A docking receiver looks out through the tail of an outdoor robot and needs a cover that passes infrared but hides what is behind it. The opening is 40 × 11 mm with 2 mm corner radii, in a flat panel 2.5 mm thick; the receiver, 44 × 15 mm, lies against the panel's back.

Measured from the opening's centre on the panel's outer face, the cover has 27 mm of room to each side, 12 mm below, 14 mm above and 3 mm outward. It must keep out hose jets (IPX6) and bear sun and knocks from the dock. The yearly need is 30,000.

Polycarbonate tinted with a dye that passes infrared looks black and survives knocks; carbon black would block the signal. Plain polycarbonate yellows and turns brittle in the sun, so the grade must be UV-stabilised. It is injection moulded in one piece.

Water must not get round the edge, so the cover is a flange that lies on the panel's outer face. At 47 × 17 mm it overlaps the opening by 3.5 mm at the ends and 3 mm above and below, which gives a continuous land for glue. It is 1.6 mm thick, so it stays within the 3 mm allowed, and its edges slope by 10°.

A plug of 39.8 × 10.8 mm on the back centres it with 0.1 mm to spare all round. The plug is only 1 mm deep, which leaves 1.5 mm of air before the receiver.

The part in OpenSCAD (millimetres):

```openscad
// Infrared window.

$fn = 96;

eps = 0.01;

window_size = [47, 17];
window_r = 3;
window_height = 1.6;
window_draft = 10;

step_size = [39.8, 10.8];
step_r = 1.9;
step_depth = 1;
step_draft = 2;

// A rounded oblong on z = 0, carried up to height; it narrows on the way by its draft.
// Its root carries the outline straight down below z = 0.
module pad(size, r, height, draft, root = 0) {
    hull()
        for (x = [-1, 1], y = [-1, 1])
            translate([x * (size[0] / 2 - r), y * (size[1] / 2 - r), 0]) {
                cylinder(h = height, r1 = r, r2 = r - height * tan(draft));
                if (root > 0)
                    translate([0, 0, -root])
                        cylinder(h = root, r = r);
            }
}

union() {
    pad(window_size, window_r, window_height, window_draft);
    mirror([0, 0, 1])
        pad(step_size, step_r, step_depth, step_draft, root = eps);
}
```
